Seven transistors and a diode are screwed to an earthed heat sink. Their metal backs are live at up to 110 V, so something must insulate them and still pass their heat. Datum in mm: the diode's screw, x across, y along.
- M3 device screws: at x 0, y 0, 24, 48 and 72; at x 50.8, y 24, 48, 72 and 93.
- Each body is 15.9 wide along y. From its screw it reaches 6.1 outward and 14.8 toward the other row. The bare leads go on to 18 and turn up, 2.2 above the body's back.
- Two hexagonal pillars, 5.5 across flats, must stand on bare metal at 50.8,0 and 0,96.
- Neighbours: a converter's edge at x −7.6, the sink's edge at x 62.6, brake resistors from y 105.5.
- The sink may reach 85 °C. One set per unit, 1,500 a year.

One pad under all eight devices is quicker to place than eight small ones, and none can be forgotten. It also covers the strip between the two rows, where bare leads run only 0.5 + 2.2 = 2.7 mm above earthed metal.

Filled silicone sheet insulates, passes heat and stands 85 °C. At 0.5 mm it is soft enough to fill small unevenness under the screws' pressure. It is cut flat, with no forming.

The pad measures 66.8 × 115 mm. It reaches 3 mm past the end devices along the rows. On the converter's side there is less room, and it ends 0.9 mm outside the bodies.

The device screws pass 3.2 mm holes, kept tight so that little of the sink lies bare under a live back. The pillars get 7 mm holes, which clear their 6.4 mm corners and let them stand on metal.

The part in OpenSCAD (millimetres):

```openscad
// Thermal pad. Drawn at its x and y in the unit, but from z 0: the brief's datum, the diode's screw, is at x 76.35, y 272.

$fn = 96;

T = 1;                                      // case wall, against which the sink stands
SINK_W = 138;
FIN_PITCH = 6.35;
SINK_X = T + SINK_W / 2;
GAP_X = [for (k = [-9:2:9]) SINK_X + k * FIN_PITCH];    // tapped holes open between the fins
PHASE_Y = [296, 320, 344];
PAD_T = 0.5;
PAD_R = 2;
DIODE = [GAP_X[5], 272];                    // TO-247 devices: screw x, y
TRANSISTORS = concat(
    [for (y = PHASE_Y) [GAP_X[5], y]],
    [for (y = concat(PHASE_Y, [365])) [GAP_X[9], y]]
);
DEVICE_SCREWS = concat([DIODE], TRANSISTORS);
SCREW_D = 3.2;
ACCESS_D = 7;
DRIVE_SPACERS = [[GAP_X[9], 272], [GAP_X[5], 368]];

module block(xs, ys) {
    translate([xs[0], ys[0]])
        square([xs[1] - xs[0], ys[1] - ys[0]]);
}

module holes(points, d) {
    for (p = points)
        translate(p)
            circle(d = d);
}

linear_extrude(PAD_T)
    difference() {
        offset(r = PAD_R)
            offset(delta = -PAD_R)
                block([GAP_X[5] - 7, GAP_X[9] + 9],
                      [DIODE[1] - 11, TRANSISTORS[len(TRANSISTORS) - 1][1] + 11]);
        holes(DEVICE_SCREWS, SCREW_D);
        holes(DRIVE_SPACERS, ACCESS_D);
    }
```
